This upright spindle carries the sweep drive of a table fan from a worm wheel to a crank gear. The user lifts it 7 mm by a knob to stop the sweep. Heights are from the worm's axis, spindle down.

- Acetal worm wheel: hexagon bore, 14.3 mm across flats, from 0 to 6.1 mm; round 10.6 mm bore below, with a ledge at 0.
- Two 4 mm balls and a 3.8 mm spring between them lie across the spindle at 3.3 mm.
- Acetal crank gear: 50 teeth, module 0.8, shifted −0.25, 24 mm away, from −15 to −9 mm. It must stay in mesh when the spindle is lifted.
- Lower bearing, in the glass-filled nylon gear case: 6.2 mm bore, −26.5 to −19.5 mm.
- Lid: roof at 14 mm, 2.4 mm thick, 7.4 mm hole.
- Knob: 7 mm socket from 23 to 28 mm, held by a 2.9 mm screw.
- Torque 0.16 N m at most. 100,000 a year, greased.

Everything below the barrel must pass through the wheel's 10.6 mm bore, so the pinion's tips stay within 10 mm. At 24 mm from a 50-tooth gear that means ten teeth. A profile shift of +0.25 strengthens their roots and cancels the gear's shift.

The pinion is 10 mm long against a 6 mm gear. Lifted by 7 mm it still overlaps by 2.7 mm, so the teeth never have to find each other again. At 0.16 N m they carry 0.16 / 0.004 = 40 N, about 30 MPa.

The 14 mm barrel rests on the wheel's ledge when down and meets the lid's roof after 7 mm. A 4.1 mm cross hole guides balls and spring. The journal runs down to −30 mm, so 3.5 mm stays in its bearing when lifted.

I mould it in nylon, because its teeth and barrel rub on acetal and unlike plastics wear less. The journal is the exception: it turns in glass-filled nylon, so its wear depends on the grease. It is cored from both ends to thin the walls, and a slide forms the cross hole. The walls are still uneven: 1.3 mm at the journal's end, 3.8 mm in the shank and 5 mm in the barrel beside the cross hole, where sinks are likely.

The part in CadQuery (millimetres):

```python
"""Clutch spindle."""

from math import acos, cos, degrees, pi, radians, sin, tan
import cadquery as cq

SMALL_PILOT = 2.3
SHAFT_D = 8
MODULE, WHEEL_TEETH, PINION_TEETH, GEAR_TEETH, SHIFT = 0.8, 45, 10, 50, 0.25
WORM_R = SHAFT_D / 2 - MODULE
WHEEL_AT = (WORM_R + MODULE * WHEEL_TEETH / 2, 24)
MESH = degrees(acos(-WHEEL_AT[0] / (MODULE * (PINION_TEETH + GEAR_TEETH) / 2)))
CASE_FLOOR = -19.5
GEAR_Z = -15
GEAR_W = 6
PINION_W = 10
BARREL_D, BARREL_H, SHANK_D, JOURNAL_D, STEM_D, STEM_TOP, LIFT = 14, 7, 10, 6, 7, 28, 7
BALL_HOLE = 4.1
BALL_Z = 3.3


def post(d, z0, z1, draft):
    """A round boss, pin or hole, d across at z0, that narrows by the draft toward z1."""
    height = abs(z1 - z0)
    cone = cq.Solid.makeCone(
        d / 2,
        d / 2 - height * tan(radians(draft)),
        height,
        cq.Vector(0, 0, z0),
        cq.Vector(0, 0, 1 if z1 > z0 else -1),
    )
    return cq.Workplane(obj=cone)


def gear(teeth, z, phase=0.0, shift=0.0):
    """An involute outline of 20 degrees, with a tooth at the angle phase."""
    pitch, angle = MODULE * teeth / 2, radians(20)
    base, root, tip = pitch * cos(angle), pitch + MODULE * (shift - 1.25), pitch + MODULE * (shift + 1)
    middle = (base + tip) / 2
    step = 2 * pi / teeth

    def half(r):
        roll = acos(min(base / r, 1))
        return MODULE * (pi / 2 + 2 * shift * tan(angle)) / (2 * pitch) + tan(angle) - angle - tan(roll) + roll

    def polar(r, a):
        return r * cos(a), r * sin(a)

    first = radians(phase)
    outline = cq.Workplane("XY", origin=(0, 0, z)).moveTo(*polar(root, first - half(base)))
    for i in range(teeth):
        a = first + i * step
        outline = (
            outline.lineTo(*polar(base, a - half(base)))
            .threePointArc(polar(middle, a - half(middle)), polar(tip, a - half(tip)))
            .lineTo(*polar(tip, a + half(tip)))
            .threePointArc(polar(middle, a + half(middle)), polar(base, a + half(base)))
            .lineTo(*polar(root, a + half(base)))
            .threePointArc(polar(root, a + step / 2), polar(root, a + step - half(base)))
        )
    return outline.close().val()


pinion_top, end = GEAR_Z + GEAR_W + 0.3, CASE_FLOOR - LIFT - 3.5

pinion_outline = gear(PINION_TEETH, pinion_top, MESH - 180, SHIFT)
pinion_foot = pinion_outline.offset2D(-PINION_W * tan(radians(0.55)), "intersection")[0]
pinion_foot = pinion_foot.moved(cq.Location(cq.Vector(0, 0, -PINION_W)))
pinion = cq.Workplane(obj=cq.Solid.makeLoft([pinion_outline, pinion_foot]))

ball_hole = (
    cq.Workplane("YZ", origin=(0, 0, BALL_Z))
    .circle(BALL_HOLE / 2)
    .extrude(BARREL_D, both=True)
)

spindle = (
    cq.Workplane("XY")
    .circle(BARREL_D / 2)
    .extrude(BARREL_H)
    .union(post(STEM_D + 0.1, BARREL_H, STEM_TOP, 0.55))
    .union(post(SHANK_D + 0.3, 0, pinion_top, 0.65))
    .union(pinion)
    .union(post(JOURNAL_D, pinion_top - PINION_W, end, 0.65))
    .cut(post(3.2, end, -0.5, 0.55))
    .cut(post(SMALL_PILOT + 0.1, STEM_TOP, BARREL_H, 0.55))
    .cut(ball_hole)
)

result = spindle
```
